- A printed information field for the operator, on the front of a workshop compressor.
- Surface: flat, powder-coated steel panel, 1.5 mm thick. Live switchgear lies behind it, so the panel may not be pierced here.
- Datum: the panel's centre plane and the lower edge of the instrument fascia. The top edge goes 21.5 mm below the fascia.
- To the right it adjoins a warning label, 104 mm wide and 56 mm high, which starts 174 mm right of centre with its top edge at the same level.
- Dust and overspray settle on it, and it is wiped often. Rooms are at 5 to 40 °C.
- 400 a year.

The field must stay readable under frequent wiping and may not pierce the panel. White self-adhesive PET film needs no screws or rivets, and dark print stands out on it. Bare print would wear off under the cloth, so a clear PET film is laminated over it, within the label's full thickness. It is cut by laser, which needs no die for 400 pieces a year.

It is 104 mm wide, like the warning label beside it, so the two form a pair of equal columns with their top edges in line. Its centre then lies 174 - 52 = 122 mm right of the panel's middle. The height is 52 mm and the film 0.5 mm thick.

The corners are rounded to 3 mm. A sharp corner is where a cloth catches first and starts to peel the film.

CAD program (FreeCAD, mm):

```python
"""Label. The origin is the middle of its upper edge, on the panel's face:
122 right of the panel's centre and 21.5 below the fascia. y points up, z out of the panel."""

import FreeCAD as App
import Part
from FreeCAD import Vector

FILM_T = 0.5
LABEL_W = 104
LABEL_H = 52


def pad(w, h, r, z0, z1, at=(0, 0)):
    """Rounded rectangle, extruded from z0 to z1."""
    x, y = at
    box = Part.makeBox(w, h, z1 - z0, Vector(x - w / 2, y - h / 2, z0))
    corners = [e for e in box.Edges if abs(e.BoundBox.ZLength - (z1 - z0)) < 1e-4]
    return box.makeFillet(r, corners)


height = LABEL_H

label = pad(LABEL_W, height, 3, 0, FILM_T, (0, -height / 2))

result = label
Part.show(result)
```
